- The large wheel of the first gear stage that turns a robot's forearm tube. It sits on an intermediate shaft.
- It meshes with a motor pinion: module 1, 14 teeth, 20°, profile shift +0.3, 12 mm wide, at 55 mm centres. The motor can be moved 0.3 mm to set the play.
- Datum: the shaft's shoulder. The seat in front of it is 15.03 mm in diameter, with a 4 × 4 × 10 mm key centred 6 mm from the shoulder and standing 1.5 mm proud.
- Room: 14 mm from the shoulder to a plate on one side, 3 mm to another wheel beyond the shoulder, and 51 mm radius.
- Torque 8.3 N m rated and 20 N m peak, both ways, at up to 360 rpm, in oil.
- Play in this stage shows at the scanner, so it must be small.
- 200 a year.

Centres of 55 mm and a 14-tooth pinion of module 1 leave 2 × 55 − 14 = 96 teeth. The pinion is shifted by +0.3 to keep its few teeth strong at the root, so the wheel takes −0.3 and the centres stay standard. That makes it 97.4 mm across, inside the 51 mm radius.

Heat treatment after cutting would move the teeth and add play. The wheel is therefore turned from 42CrMo4 bar that is already tempered to 300 HB, its bore is ground, and the teeth are hobbed last. Each tooth is thinned by only 0.015 mm.

The face is 12 mm wide like the pinion, which leaves 2 mm to the plate. The 15 mm bore presses onto the seat, and a broached keyway backs it up. At peak torque the key alone would bear 2.7 kN on 6 × 1.5 mm, or 300 MPa, which the tempered steel stands.

CAD program (FreeCAD, mm):

```python
"""Lay wheel."""

import math
import FreeCAD as App
import Part
from FreeCAD import Vector


def polar(radius, angle, z=0):
    return Vector(radius * math.cos(math.radians(angle)), radius * math.sin(math.radians(angle)), z)


SMALL_KEY = (4, 10, 2.5)
FIRST_4 = (1, 14, 96)
SHIFT = 0.3
BACKLASH = 0.015
GEAR_W = 12


def turned(outer, inner, length, edge):
    """A turned ring along z from 0, given its diameters, with all corners chamfered."""
    r, bore = outer / 2, inner / 2
    profile = [(bore + edge, 0), (r - edge, 0), (r, edge), (r, length - edge),
               (r - edge, length), (bore + edge, length), (bore, length - edge), (bore, edge)]
    points = [Vector(x, 0, z) for x, z in profile]
    face = Part.Face(Part.makePolygon(points + points[:1]))
    return face.revolve(Vector(0, 0, 0), Vector(0, 0, 1), 360)


def keyway_top(d, key=SMALL_KEY):
    height = key[3] if len(key) > 3 else key[0]
    return d / 2 + height - key[2] + 0.3


def keyway(d, a, b, key=SMALL_KEY):
    return Part.makeBox(keyway_top(d, key), key[0], b - a, Vector(0, -key[0] / 2, a))


def half_tooth(module, teeth, shift, r, backlash):
    """Half the angle, in degrees, that a 20 degree involute tooth takes at radius r."""
    pressure = math.radians(20)
    roll = math.acos(min(module * teeth / 2 * math.cos(pressure) / r, 1))
    return math.degrees((math.pi / 2 + 2 * shift * math.tan(pressure) - backlash / module) / teeth + math.tan(pressure) - pressure - math.tan(roll) + roll)


def tip_d(module, teeth, shift=0):
    return module * (teeth + 2 + 2 * shift)


def spur_teeth(module, teeth, shift, a, b, backlash=BACKLASH):
    """The toothed prism of a spur gear from z = a to b; a tooth points along +x."""
    root, tip = module * (teeth / 2 - 1.25 + shift), tip_d(module, teeth, shift) / 2 + 0.05
    radii = [root + (tip - root) * k for k in (0, 0.4, 1)]

    def flank(r, side, k):
        return polar(r, 360 * k / teeth + side * half_tooth(module, teeth, shift, r, backlash * module), a)

    edges = []
    for k in range(teeth):
        rising = [flank(r, -1, k) for r in radii]
        falling = [flank(r, 1, k) for r in reversed(radii)]
        edges += [Part.Arc(*rising).toShape(),
                  Part.LineSegment(rising[-1], falling[0]).toShape(),
                  Part.Arc(*falling).toShape(),
                  Part.LineSegment(falling[-1], flank(root, -1, (k + 1) % teeth)).toShape()]
    return Part.Face(Part.Wire(edges)).extrude(Vector(0, 0, b - a))


def keyed_gear(module, teeth, shift, d, length):
    body = turned(tip_d(module, teeth, shift), d, length, 0.3)
    # Keep the seam of the round faces in a tooth gap and in the keyway
    body.rotate(Vector(0, 0, 0), Vector(0, 0, 1), 180 / teeth)
    gear = body.common(spur_teeth(module, teeth, shift, 0, length))
    return gear.cut(keyway(d, 0, length)).removeSplitter()


result = keyed_gear(FIRST_4[0], FIRST_4[2], -SHIFT, 15, GEAR_W)
Part.show(result)
```
